- Two of these close round a crawler's cable and pass the recovery pull into a steel wire, so that the plug ahead carries none.
- Cable: 6.5 mm over a soft jacket, aramid fibres beneath it, copper cores inside that must not be crushed.
- Wire: 1.5 mm, one loop with its two ends running back beside the cable. Each end has a crimped ferrule, 4 mm diameter and 6 mm long, behind the clamp.
- Pull: 300 N along the cable, 150 N in each run of wire.
- The clamp drags along the bottom of pipes from 150 mm bore and passes over joints.
- The cable flexes where it enters and leaves.
- Fitters must be able to move it along when the cable is shortened.
- 400 a year.

Holding a soft jacket without cutting it asks for length and gentle ribs. Each half is 48 × 22 × 8 mm, milled from 6061-T6 and anodised. Both are alike, so there is one part to make and stock.

The bore is 5.8 mm round a 6.5 mm cable. Five hollows, 7 mm apart, give the squeezed jacket somewhere to swell, and the ribs between them press it onto the aramid. Whether that holds 300 N has to be tested on the real cable.

The wire lies in grooves 9.5 mm either side. The halves close on it with 0.5 mm between them, which limits the squeeze on the cores. The ferrules bear on the rear end.

Each half has three sunk clearance holes on one side and three M3 threads on the other, so six screws go in from both faces. Bell mouths of 60° ease the cable in and out, and the outer edges are bevelled by 2.5 mm to ride over joints.

CAD program (build123d, mm):

```python
"""Tether clamp. One of two equal halves. The ribs between their hollows press the jacket onto the aramid; the tow wire's ferrules bear on their rear end."""

import math
from build123d import *

SIDES = (1, -1)
CLEAR = {2: 2.4, 2.5: 2.9, 3: 3.4, 4: 4.5, 5: 5.5}
M3_COUNTERBORE = 6
TETHER_D = 6.5
CLAMP_L = 48
CLAMP_W = 22
CLAMP_T = 8
CLAMP_EDGE = 2.5
CLAMP_GAP = 0.25
CLAMP_BORE = TETHER_D - 0.7
CLAMP_SCREW_X, CLAMP_SCREW_YS, CLAMP_SINK, WIRE_D, WIRE_X = 6.5, (-14, 0, 14), 3.5, 1.5, 9.5
BULGES, BULGE_PITCH, BULGE_D, BULGE_DEEP, MOUTH_D, MOUTH_ANGLE = 5, 7, 8, 3.4, 8.6, 60  # hollows that the jacket swells into, and bell mouths
DOWN = (Align.CENTER, Align.CENTER, Align.MAX)
UP = (Align.CENTER, Align.CENTER, Align.MIN)


def drilled(d, depth):
    Cylinder(d / 2, depth, align=DOWN, mode=Mode.SUBTRACT)


CLAMP_SPOTS = {s: [(s * CLAMP_SCREW_X, y) for y in CLAMP_SCREW_YS] for s in SIDES}
BULGE_YS = [BULGE_PITCH * (k - (BULGES - 1) / 2) for k in range(BULGES)]
MOUTH_DEEP = MOUTH_D / 2 / math.tan(math.radians(MOUTH_ANGLE / 2))

with BuildPart() as half:
    with Locations((0, 0, CLAMP_T)):
        Box(CLAMP_W, CLAMP_L, CLAMP_T, align=DOWN)
    chamfer(half.edges().group_by(Axis.Z)[-1], CLAMP_EDGE)
    with BuildSketch(Plane.XZ):
        with Locations((0, -CLAMP_GAP)):
            Circle(CLAMP_BORE / 2)
        with Locations([(s * WIRE_X, -CLAMP_GAP) for s in SIDES]):
            Circle(WIRE_D / 2)
    extrude(amount=CLAMP_L, both=True, mode=Mode.SUBTRACT)
    with Locations([(0, y, BULGE_DEEP - CLAMP_GAP - BULGE_D / 2) for y in BULGE_YS]):
        Sphere(BULGE_D / 2, rotation=(90, 0, 0), mode=Mode.SUBTRACT)
    with Locations([Pos(0, s * CLAMP_L / 2, -CLAMP_GAP) * Rot(s * 90, 0, 0) for s in SIDES]):
        Cone(MOUTH_D / 2, 0, MOUTH_DEEP, align=UP, mode=Mode.SUBTRACT)
    with Locations([(x, y, CLAMP_T) for x, y in CLAMP_SPOTS[1]]):
        drilled(M3_COUNTERBORE, CLAMP_SINK)
        drilled(CLEAR[3], CLAMP_T)
    with Locations([(x, y, CLAMP_T) for x, y in CLAMP_SPOTS[-1]]):
        drilled(3, CLAMP_T)

result = half.part
```
